- Joins the centre of an air regulator's rubber diaphragm to its spring plate, and holds the seat of the relief valve.
- Datum: the diaphragm's underside.
- Diaphragm: 1 mm thick, hole 7 mm; the joint must be airtight.
- Plate: steel, 1.5 thick, on top of the diaphragm, hole 5.1.
- Below, on the axis, a 3 mm valve pin with a ball end presses up into a rubber seat moulded in this part. With the pin lifted off, air must pass up through the centre.
- The whole moves 2 mm down, until this part lands on a fixed boss, flat to 6.4 mm diameter, whose top is 3.3 below the datum.
- Loads with the line empty: about 390 N down from the plate, 30 N up from the pin.
- Oily, damp air; 50,000 a year; joined on a small hand press.

A rivet does the joining in one press stroke, so the button is turned from C260 brass, which is ductile enough to be staked.

The airtight joint comes from its steps. A 12 mm flange lies under the rubber and rises to 0.2 mm, while a 7 mm shoulder stops against the plate at 1.0 mm. The 1 mm skin is therefore squeezed to 0.8 mm, as long as the brass below the plate does not yield in the press. A 5 mm shank passes the plate's hole, and its end is a thin rim, flared to 6 mm across and 0.95 mm high.

A solid head cannot be staked on a small hand press. At 6.8 mm across, flattening its 34.5 mm² at some 400 MPa would take about 14 kN. The shank also stands right over the rubber's pocket, with 1.1 mm of brass between: a solid end's 17.9 mm² would push on a shear area of 17.3 mm², and brass shears at about 0.58 of its yield stress, so the shank would sink into the pocket before the head formed. The shank is therefore turned straight, 5 mm across and 1 mm proud of the plate, its end is bored 4 mm wide and 1.2 mm deep, and a cone-ended punch flares the rim. That takes at most 7.1 × 400 = 2.8 kN, and loads the brass over the pocket to 2800 / 17.3 = 162 MPa, 0.41 of the same 400. The bore reaches 0.2 mm below the plate's top, so the rim also swells across the 0.05 mm gap in the plate's hole and bears on its edge, which keeps the plate down on the shoulder. The skin at first holds the plate 0.2 mm off that shoulder, so a sprung sleeve round the punch presses it home before the rim flares.

The flange's lower face is 1.3 mm below the datum, which leaves exactly 2 mm before it meets the boss. It bears there on 12.5 mm², outside the rubber's pocket: 360 / 12.5 = 29 MPa.

From below, a pocket 5 mm across and 1.2 mm deep takes the rubber seat. A 1.5 mm hole leads on into the shank's bored end for the relieved air.

CAD program (CadQuery, mm):

```python
"""Relief button, drawn with its rim already flared."""

import cadquery as cq

LEDGE = 16
GUIDE_TOP = 12.7
SKIN = 1
DISC_T = 1.5
RIVET_D = 5
RELIEF_D = 1.5
RELIEF_SEAL_D = 5
RELIEF_SEAL_T = 1.2
STROKE = 2

HUB_R = 3.5
BUTTON_Z = GUIDE_TOP + STROKE - LEDGE
BUTTON = [(6, BUTTON_Z), (6, 0.2), (HUB_R, 0.2), (HUB_R, SKIN), (RIVET_D / 2, SKIN), (RIVET_D / 2, SKIN + DISC_T)]
PLATE_TOP = SKIN + DISC_T
RIM_TOP = PLATE_TOP + 0.95
# Turned as a straight wall, 5 outside, 4 inside and 1 proud of the plate; flared, it bears on the edge of the plate's hole
RIM = [(RIVET_D / 2 + 0.05, PLATE_TOP), (3, RIM_TOP), (2.5, RIM_TOP), (2, PLATE_TOP - 0.2)]

# Squeezes the diaphragm against its plate and is flared over it
button = (
    cq.Workplane("XZ")
    .polyline([(RELIEF_D / 2, BUTTON_Z), *BUTTON, *RIM, (RELIEF_D / 2, PLATE_TOP - 0.2)])
    .close()
    .revolve(360, (0, 0, 0), (0, 1, 0))
)
seal = cq.Workplane("XY", origin=(0, 0, BUTTON_Z)).circle(RELIEF_SEAL_D / 2).extrude(RELIEF_SEAL_T)

result = button.cut(seal)
```
